A battery truck docks sideways against sprung charging contacts. This part is the truck's contact for one signal line, which tells the battery that a dock is present.

- The dock's contact is 6 mm wide and presses at the part's middle. The truck may stop up to 20 mm to either side of that, along its length.
- The contact slides across the face as the truck arrives, so nothing may stand proud of the face.
- The part lies on an insulating block about 20 mm thick. Behind the block, a cable ends in a ring lug for M6, which must be clamped in metal contact with this part.
- Room on the block: 60 mm along the truck by 20 mm high. Power contacts lie above and below.
- Dry halls, some dust, a few dockings a day.
- 400 a year.

Stopping error sets the length. The contact can reach 20 + 3 = 23 from the middle, so the strip is 48 long. At 16 high it stays well clear of the power contacts.

Bare copper is the plain choice for a wiped contact: each docking rubs the face clean, and a coating would wear through.

Two countersunk holes lie 15 either side of the middle. One is for an M6 screw, which is the terminal and carries the signal through the block to the lug. A brass hexagon pillar, 10 across flats and 30 long, is tightened on it against the strip's back, through a 12.5 hole in the block, and a nut clamps the lug on the pillar's far end. So the joint is metal all through; clamped across the plastic, it would work loose as the plastic creeps. The other is for an M4, which fixes the strip to the block and stops it from turning when the pillar and the lug's nut are tightened. Both heads end flush, so the contact slides over them.

The thickness follows from the M6 head, whose countersink is 3.4 deep; 5 mm leaves metal under it. The outline is laser-cut with R4 corners and then tumbled, so that no burr catches the contact.

The model, in build123d:

```python
"""Signal strip, drawn lying on its back: x runs along the truck, z = 0 lies on the block, and the contact face looks up."""

import math
from functools import cache
from build123d import *

STRIP_T = 5
SHORT_STRIP = (48, 16)
STRIP_R = 4
SHORT_STRIP_SCREW = 15
CLEAR = {3: 3.4, 4: 4.5, 5: 5.5, 6: 6.6, 8: 9, 10: 11, 12: 13.5, 16: 17.5}
SINK = 2.24                                     # head of ISO 10642, in diameters


def sin(a):
    return math.sin(math.radians(a))


def tan(a):
    return math.tan(math.radians(a))


def outline(points):
    """A polygon; a third number rounds that corner."""
    corners, edges = [], []
    for before, (u, v, *radius), after in zip(points[-1:] + points[:-1], points, points[1:] + points[:1]):
        p = Vector(u, v)
        if radius:
            a, b = (Vector(before[:2]) - p).normalized(), (Vector(after[:2]) - p).normalized()
            half, r = a.get_angle(b) / 2, radius[0]
            corners.append((p + a * (r / tan(half)), p + (a + b).normalized() * (r / sin(half) - r), p + b * (r / tan(half))))
        else:
            corners.append((p,))
    for corner, following in zip(corners, corners[1:] + corners[:1]):
        if len(corner) == 3:
            edges.append(Edge.make_three_point_arc(*corner))
        if (following[0] - corner[-1]).length > 1e-6:
            edges.append(Edge.make_line(corner[-1], following[0]))
    with BuildSketch() as sketch:
        add(Face(Wire(edges)))
    return sketch.sketch


def station(axis, span):
    """The plane at which a feature along that axis starts: x has (y, z), y has (x, z), z has (x, y)."""
    return {"x": Plane.YZ.offset(min(span)), "y": Plane.XZ.offset(-max(span)), "z": Plane.XY.offset(min(span))}[axis]


def prism(axis, sketch, span, mode=Mode.ADD):
    plane = station(axis, span)
    extrude(plane * sketch, amount=max(span) - min(span), dir=plane.z_dir, mode=mode)


def countersunk(d, spots, top):
    """Through holes for ISO 10642 screws, from a face that looks up."""
    with Locations(*[(*spot, top) for spot in spots]):
        CounterSinkHole(CLEAR[d] / 2, SINK * d / 2, counter_sink_angle=90)


def rounded(w, h, r, u=0, v=0):
    return outline([(u + a * w / 2, v + b * h / 2, r) for a, b in ((-1, -1), (1, -1), (1, 1), (-1, 1))])


@cache
def make_signal_strip():
    with BuildPart() as strip:
        prism("z", rounded(*SHORT_STRIP, STRIP_R), (0, STRIP_T))
        countersunk(4, [(SHORT_STRIP_SCREW, 0)], STRIP_T)
        countersunk(6, [(-SHORT_STRIP_SCREW, 0)], STRIP_T)
    return strip.part


result = make_signal_strip()
```
